The metering panel on a switchgear door has four lamps, a USB socket and a service port. It needs a lid that keeps dust off, shows the lamps when shut and swings open through 90 degrees by fingernail.

Measured in mm, x right, y back from the door's face, z up: the panel is a raised block, x 298–404, z 148–180, with its front at y −5. On both its upper and lower sides it has a pivot pip, 2.2 in diameter and 1.7 long, at x 301.5, y −3.2. Each of these sides also has a round dome, 0.8 high with a radius of 1.5, at x 399, y −3.2, to catch the lid. A raised frame on the door limits you to x 295–408, z 144–184.

The lid is fitted and replaced without tools. Annual need: 3,000.

The lamps must be seen and the lid must flex over its pips, so it is moulded in clear, flame-retardant polycarbonate with 1.5 mm walls.

It is a shallow cap, 0.25 mm clear of the block at its mouth. Holes of 2.4 mm take the pivot pips and the domes. The hinge end is open and rounded about the pivot, so it can turn without striking the door.

A closed corner would be too stiff to pass a dome. Slits free the last 11.5 mm of each side wall from the front and the end, making a spring arm. The dome pushes it out by about 0.6 mm at 9 mm from its root: 1.5 × 1.5 × 0.6 / 9² = 1.7 % strain. That is acceptable for occasional use, but the catch's feel needs a trial.

A 14 mm notch in the free end takes the fingernail.

The model, in FreeCAD:

```python
"""Module lid."""

import math
import FreeCAD as App
import Part
from FreeCAD import Vector

WIDTH = 590
HEIGHT = 250
DRAFT = 0.6
FACE = (298, 404, 148, 180)
FACE_Y = -5
LID_PIVOT, LID_CATCH_X, LID_Y, LID_WALL, LID_HOLE = (301.5, -3.2), 399, (-8.7, -0.5), 1.5, 2.4
LID_ARM_X = (390, 401.5)
LID_NOTCH = 14

x0, x1, z0, z1 = FACE


def pocket(start, end, xa, xb, za, zb):
    """A block along Y with draft: it narrows from start to end."""
    lean = abs(end - start) * math.tan(math.radians(DRAFT))
    low, high = (0, lean) if start < end else (lean, 0)
    return Part.makeWedge(xa + low, min(start, end), za + low, za + high, xa + high,
                          xb - low, max(start, end), zb - low, zb - high, xb - high)


def rounded(start, end, grow, r):
    """The face area grown on its sides, narrowing from start down to end, with round corners at the catch end."""
    lean = (start - end) * math.tan(math.radians(DRAFT))
    x, za, zb = x1 + grow - r, z0 - grow + r, z1 + grow - r  # centres of the corners
    body = Part.makeWedge(x0 - 10, end, za - r + lean, za - r, x0 - 10,
                          x, start, zb + r - lean, zb + r, x)
    parts = [Part.makeWedge(x, end, za, za, x, x + r - lean, start, zb, zb, x + r)]
    for z, out in ((za, Vector(1, 0, 0)), (zb, Vector(0, 0, 1))):
        bottom, top = Vector(x, end, z), Vector(x, start, z)
        section = Part.makePolygon([bottom, top, top + out * r, bottom + out * (r - lean), bottom])
        parts.append(Part.Face(section).revolve(bottom, Vector(0, 1, 0), 90))
    return body.multiFuse(parts).removeSplitter()


reach = LID_Y[1] - LID_PIVOT[1]
lid = rounded(LID_Y[1], LID_Y[0], 0.25 + LID_WALL, 2.5)

floor = LID_Y[0] + LID_WALL
inside = rounded(LID_Y[1], floor, 0.25, 1)
nose = [e for e in inside.Edges if e.BoundBox.YMax < floor + 0.01 and e.BoundBox.XMax > x0]
lid = lid.cut(inside.makeFillet(LID_WALL / 2, nose))

# the hinge end is open and rounded
corner = Vector(LID_PIVOT[0] - reach, LID_Y[1], 0)
outline = [Vector(LID_PIVOT[0] + LID_PIVOT[1], LID_Y[0], 0), Vector(WIDTH, LID_Y[0], 0),
           Vector(WIDTH, LID_Y[1], 0), corner]
profile = Part.Face(Part.makePolygon(outline + outline[:1])).extrude(Vector(0, 0, HEIGHT))
middle = corner + Vector(0, 0, HEIGHT / 2)
profile = profile.makeFillet(reach, [e for e in profile.Edges if (e.CenterOfMass - middle).Length < 0.01])
for x in (LID_PIVOT[0], LID_CATCH_X):
    profile = profile.cut(Part.makeCylinder(LID_HOLE / 2, HEIGHT, Vector(x, LID_PIVOT[1], 0)))
lid = lid.common(profile)

start, tip = LID_ARM_X
for x, depth in ((start, LID_Y[0] + LID_WALL + 1), (tip, LID_Y[1])):  # slits make a spring arm of each catch
    for z in (z0 - 1, z1 + 1):
        lid = lid.cut(pocket(LID_Y[0], depth, x, tip + 1.2, z - 2, z + 2))

# notch for a fingernail
z = (z0 + z1) / 2
lid = lid.cut(pocket(LID_Y[1], FACE_Y, x1 - 3, x1 + 3, z - LID_NOTCH / 2, z + LID_NOTCH / 2))

result = lid.removeSplitter()
Part.show(result)
```
